The electronics bay of a spraying drone is open at the top and needs a cover that crews can see from afar and mechanics can take off. 3,000 a year.

Heights count from the arms' axis, positions from the centre of the bay. The nose points to -y.
- The bay's rim is 3 mm wide, at height 31. Its outer corners are (147, 29.7), (116.4, 59.4), (99.5, 112) and (41.2, 146), mirrored in both axes.
- Six posts with M3 threads stand at radius 138, every 60° from the x axis. Their tops are at height 38. The screws are M3 x 10 with button heads 1.65 mm high, each on a nylon washer 7 mm across and 0.5 mm thick.
- A foam seal, 1.6 mm thick when squeezed, lies on the rim.
- The tallest module, 48 x 72 mm in the middle, reaches height 46.5. Its plugs and leads sit at its sides and rise about as high.
- A tail lamp's lens, 26 mm wide at the rim, stands 1.5 mm proud of the rear wall and must stay visible.
- Outside the walls, the camera's holder on the nose reaches up to height 26.5, and the rubber collars round the six arms to 25.5.
- Sun, pesticide, rotor wash and a garden hose.

This is a large, light shell that carries only air and hands, so I mould it in ABS and paint it bright blue against the sun. All features draw along one axis, and the mould needs no slides.

The skirt hangs 4 mm below the rim, 0.8 mm clear of it, so water running down the outside drips off before it reaches the seal. It can't hang lower, as it ends 0.5 mm above the camera's holder. A ledge inside presses on the foam. Bosses reach down to the six posts, which stop the screws from crushing the seal. The screw heads sit in counterbores over 4 mm of plastic. Only the two at the front are sunk whole: at the sides the counterbores are 1 mm deep, so washer and head, 2.15 mm high, stand 1.1 mm proud, and the rear ones do so on their outer half.

The roof is 2.4 mm thick, measured upright. It is built from shallow domes with raised flanks and a spine, whose creases stiffen it. The spine's crown is at 75 mm, which leaves about 26 mm over the tallest module. A notch in the rear skirt clears the lamp's lens.

CAD program (CadQuery, mm):

```python
"""Canopy."""

from math import cos, radians, sin, sqrt, tan
import cadquery as cq

FINE_DRAFT = 0.7
DIE_DRAFT = 2.5
CLEARANCE = {3: 3.4, 4: 4.5, 5: 5.5}
ARM_ANGLES = range(0, 360, 60)
RIM = [(150, 31), (119, 61), (102, 114), (42, 149)]
BODY_INSET, BODY_WALL = 3, 3
BODY_TOP = 31
CANOPY_SCREW_R = 138
CANOPY_BOSS_TOP, CANOPY_SEAT = 38, 42
TAIL_LAMP = [(-8, 8), (8, 8), (13, BODY_TOP), (-13, BODY_TOP)]
CANOPY_WALL, SKIRT_BOTTOM, SKIRT_TOP = 2.4, 27, 35
SKIRT_PLAY = 0.8
CANOPY_SEAL_T = 2.5
CANOPY_SEAL_SQUEEZE = 0.9
BASE_DOME, FLANK_DOME, CHEEK_DOME, SPINE_DOME = (60, 570), (66, 460), (70.5, 395), (75, 370)  # crown height, radius
SPINE_FOOT = [(-165, 47), (-80, 54), (0, 56), (80, 52), (165, 42)]  # y, x
FLANK_FOOT = [(-165, 85), (-114, 96), (-67, 105), (-20, 110), (30, 107), (43, 88), (60, 82), (165, 60)]
CHEEK_PLAN = [(130, -175), (130, -44), (45, 14)]
CREASE_SLOPE = 46


def slope(angle):
    return tan(radians(angle))


def polar(r, angle):
    return r * cos(radians(angle)), r * sin(radians(angle))


def outline(points, z):
    """A closed wire through points (x, y) at height z."""
    return cq.Wire.makePolygon([cq.Vector(x, y, z) for x, y in points], close=True)


def both_sides(points):
    """A right half, closed by its mirror image."""
    return [*points, *((-x, y) for x, y in reversed(points))]


def four_sides(quarter):
    return both_sides([*((x, -y) for x, y in reversed(quarter)), *quarter])


def pin(d, z0, z1, at=(0, 0), angle=FINE_DRAFT):
    """A drafted boss or core pin: d at z0, widening toward z1."""
    height = z1 - z0
    return cq.Solid.makeCone(d / 2, d / 2 + height * slope(angle), height, cq.Vector(*at, z0))


def plan(inset):
    """The canopy's rim, each of its edges moved inward by inset."""
    chain = [cq.Vector(x, y, 0) for x, y in [(RIM[0][0], -RIM[0][1]), *RIM, (-RIM[-1][0], RIM[-1][1])]]
    normals = [(b - a).normalized().cross(cq.Vector(0, 0, 1)) for a, b in zip(chain, chain[1:])]
    lines = [(n, n.dot(a) - inset) for n, a in zip(normals, chain)]
    return four_sides([
        ((c * m.y - d * n.y) / n.cross(m).z, (d * n.x - c * m.x) / n.cross(m).z)
        for (n, c), (m, d) in zip(lines, lines[1:])
    ])


def dome(crown, radius):
    plane = cq.Plane(origin=(0, 0, crown - radius), xDir=(0, 0, -1), normal=(1, 0, 0))
    return cq.Workplane(plane).sphere(radius, combine=False).val()


def raised(foot, stands_on, ruled):
    """A panel with sloping flanks that leave the dome stands_on along the line foot."""
    crown, radius = stands_on
    reach, sections = 1 / slope(CREASE_SLOPE), []
    for y, x in foot:
        z = crown - radius + sqrt(radius ** 2 - x ** 2 - y ** 2)
        section = both_sides([(x + 7 * reach, z - 7), (x - 20 * reach, z + 20)])
        sections.append(cq.Wire.makePolygon([cq.Vector(u, y, v) for u, v in section], close=True))
    return cq.Solid.makeLoft(sections, ruled)


def roof():
    """The canopy's top: a dome, raised flanks, higher cheeks ahead of the crease, and the spine."""
    cheek_zone = cq.Solid.makeLoft(
        [outline(both_sides([(x, y + shift) for x, y in CHEEK_PLAN]), z) for z, shift in ((20, 40), (80, -24))],
        True,
    )
    cheeks = dome(*CHEEK_DOME).intersect(cheek_zone)
    flanks = raised(FLANK_FOOT, BASE_DOME, True)
    panels = flanks.intersect(dome(*FLANK_DOME).fuse(cheeks))
    spine = raised(SPINE_FOOT, FLANK_DOME, False).intersect(dome(*SPINE_DOME))
    return dome(*BASE_DOME).fuse(panels).fuse(spine)


def bevelled(rings):
    return cq.Solid.makeLoft([outline(plan(inset), z) for inset, z in rings], True)


LEDGE_Z, LEDGE_INSET = BODY_TOP + CANOPY_SEAL_T - CANOPY_SEAL_SQUEEZE, BODY_INSET + BODY_WALL


def canopy_room(top):
    rebate = [(BODY_INSET - SKIRT_PLAY - 0.15, SKIRT_BOTTOM - 1), (BODY_INSET - SKIRT_PLAY, LEDGE_Z)]
    vault = bevelled(
        [(LEDGE_INSET, LEDGE_Z - 1), (LEDGE_INSET + 0.2, SKIRT_TOP + 2), (27, 62), (29, 90)]
    ).intersect(top.translate(cq.Vector(0, 0, -CANOPY_WALL)))
    return vault.fuse(bevelled(rebate))


def lens_notch():
    """The notch in the skirt through which the tail lens shows."""
    half = TAIL_LAMP[2][0] + 0.5
    return (
        cq.Workplane("XZ", origin=(0, RIM[-1][1] - BODY_INSET, 0))
        .polyline(both_sides([(half + 0.5, SKIRT_BOTTOM - 1), (half, BODY_TOP + 0.3)]))
        .close()
        .extrude(-2 * BODY_INSET)
    )


screws = [polar(CANOPY_SCREW_R, a) for a in ARM_ANGLES]
top = roof()
room = canopy_room(top).cut(*(pin(10.8, CANOPY_BOSS_TOP, CANOPY_SEAT + 10, at, DIE_DRAFT) for at in screws))
screw_holes = cq.Compound.makeCompound([
    pin(7.4, CANOPY_SEAT, CANOPY_SEAT + 10, at, DIE_DRAFT).fuse(pin(CLEARANCE[3], CANOPY_BOSS_TOP, CANOPY_SEAT, at))
    for at in screws
])

canopy = (
    cq.Workplane(obj=bevelled([(0, SKIRT_BOTTOM), (0.3, SKIRT_TOP), (22, 62), (24, 90)]))
    .intersect(cq.Workplane(obj=top))
    .cut(cq.Workplane(obj=room))
    .cut(cq.Workplane(obj=screw_holes))
    .cut(lens_notch())
)

result = canopy
```
